- Belly and rounded front of the leading fairing on a centrifuge basket; it has to pass the air smoothly at about 59 m/s.
- Axes from the basket's pivot, on the hanger's outer face: x sideways, y up, z outward; mm.
- It is welded between two cheeks, inner faces at x = ±[259 − 0.176(y + 172) − 0.194z], and under a top whose outer face falls 3° outward from y = −172. The cheeks' edges will be cut to this part's profile.
- A frame flange inside the fairing, on the belly's upper face, slopes 18° and has four M8 threads at x = ±64 and ±192, y = −733, z = 36.
- A stiffening rib will cross the inside, 250 along from the lower edge.
- Fluid couplings and a camera, between x = −92 and 106 near y = −555, must be reached without removing the fairing.
- In flight each kilogram at the belly pulls about 2.5 kN toward −y.
- Need: three yearly.

A single curvature is enough for a smooth front, so I laser-cut a flat blank of 3 mm 5052-H32 and roll it. The belly stays flat for the first 107 mm, where it is screwed to the frame, then runs tangentially into a roll of 330 mm outside radius up to the top.

In flight the sheet loads itself with about 20 kPa. Taken as a flat strip over the 211 mm from flange screws to rib, that bends it to some 75 MPa, well within this alloy, so 3 mm is enough with the rib and needs no further stiffening there.

The window spans y = −375 to −600 and is 410 mm wide at the top and 470 mm at the bottom, with 10 mm corners. It lies in front of couplings and camera, and its lower edge stays clear above the rib.

The edges keep 0.45 mm from the cheeks as a welding gap, and the upper corners are cut off to clear the neighbours' folds.

The part in CadQuery (millimetres):

```python
"""Nose skin."""

import math
import cadquery as cq


def sin(degrees):
    return math.sin(math.radians(degrees))


def cos(degrees):
    return math.cos(math.radians(degrees))


def tan(degrees):
    return math.tan(math.radians(degrees))


def polar(radius, angle):
    return cq.Vector(radius * cos(angle), radius * sin(angle))


FAIRING_T, FAIRING_BEND, FAIRING_HOLE, FAIRING_GAP, WELD_GAP = 3, 6, 8.5, 1, 0.45
FAIRING_TOP, FAIRING_BOTTOM, FAIRING_HALF = -172, -748, 262
FAIRING_SPLAY, FAIRING_TAPER, FAIRING_FALL, BELLY_ANGLE = 10, 11, 3, 18
NOSE_R_OUT, NOSE_CHIN = 330, 102  # NOSE_CHIN is the Z of the start of the roll
NOSE_WINDOW = [(-375, 205), (-600, 235)]  # height and half width of its top and bottom edge
WINDOW_CORNER = 10
FRAME_T = 6
FRAME_BEND = 10
FRAME_FLANGE = 32
BELLY_SCREWS = (-192, -64, 64, 192)

FRAME_BOTTOM = FAIRING_BOTTOM + FAIRING_T / cos(BELLY_ANGLE) + (FRAME_T + FRAME_BEND) * tan(45 + BELLY_ANGLE / 2)
TOP = cq.Plane((0, FAIRING_TOP, 0), (1, 0, 0), (0, -cos(FAIRING_FALL), -sin(FAIRING_FALL)))  # the top's outer face; z points into the fairing
CHEEKS = [cq.Plane((side * FAIRING_HALF, FAIRING_TOP, 0), normal=(-side, -tan(FAIRING_SPLAY), -tan(FAIRING_TAPER))) for side in (1, -1)]  # likewise


def side_view(inset):
    """The rounded nose, carried through both cheeks and past top and rim."""
    belly = lambda z: cq.Vector(FAIRING_BOTTOM + z * tan(BELLY_ANGLE), z)
    centre = belly(NOSE_CHIN) + polar(NOSE_R_OUT, -BELLY_ANGLE)
    radius = NOSE_R_OUT - inset
    start, middle, end = [centre + polar(radius, angle) for angle in (180 - BELLY_ANGLE, 101, 40)]
    foot = belly(-30) + cq.Vector(inset / cos(BELLY_ANGLE), 0)
    return (
        cq.Workplane("YZ")
        .moveTo(start.x, start.y)
        .threePointArc((middle.x, middle.y), (end.x, end.y))
        .lineTo(end.x, -30)
        .lineTo(foot.x, foot.y)
        .close()
        .extrude(2 * FAIRING_HALF, both=True)
    )


def inside(plane, gap):
    """All that lies more than a gap above a plane."""
    return cq.Workplane(plane).workplane(offset=gap).rect(4000, 4000).extrude(2000)


def window_cutter(window):
    (top, narrow), (bottom, wide) = window
    return (
        cq.Workplane("XY")
        .polyline([(wide, bottom), (narrow, top), (-narrow, top), (-wide, bottom)])
        .close()
        .extrude(2 * NOSE_R_OUT)
        .edges("|Z")
        .fillet(WINDOW_CORNER)
    )


def skin_faces():
    """The middle of the sheet; its edges keep a welder's gap from top and cheeks, and its corners clear their folds."""
    body = (
        side_view(FAIRING_T / 2)
        .intersect(inside(cq.Plane.XY(), FAIRING_GAP))
        .intersect(inside(TOP, FAIRING_T + 1.1))
    )
    for cheek in CHEEKS:
        body = body.intersect(inside(cheek, FAIRING_T + WELD_GAP))
    body = (
        body.edges()
        .filter(lambda edge: edge.Center().y > FAIRING_TOP - 20 and abs(edge.Center().x) > 1)
        .chamfer(FAIRING_BEND)
        .cut(window_cutter(NOSE_WINDOW))
    )
    return [body.faces("<Y").val(), body.faces(">Z").val()]  # belly and roll


# The sheet, thickened to both sides of its middle
layers = [face.thicken(t) for face in skin_faces() for t in (FAIRING_T / 2, -FAIRING_T / 2)]
skin = cq.Workplane(obj=layers[0].fuse(*layers[1:]).clean())

# Screw holes, square to the belly and in line with the taps in the frame's flange
fold = 90 + BELLY_ANGLE
tap_y = FRAME_BOTTOM - (FRAME_T + FRAME_BEND) * sin(fold) - FRAME_FLANGE / 2 * cos(fold)
tap_z = (FRAME_T + FRAME_BEND) * (1 - cos(fold)) + FRAME_FLANGE / 2 * sin(fold)
screws = (
    cq.Workplane(cq.Plane((0, tap_y, tap_z), (1, 0, 0), (0, -sin(fold), -cos(fold))))
    .workplane(offset=-1)
    .pushPoints([(x, 0) for x in BELLY_SCREWS])
    .circle(FAIRING_HOLE / 2)
    .extrude(FAIRING_T + 2)
)

result = skin.cut(screws)
```
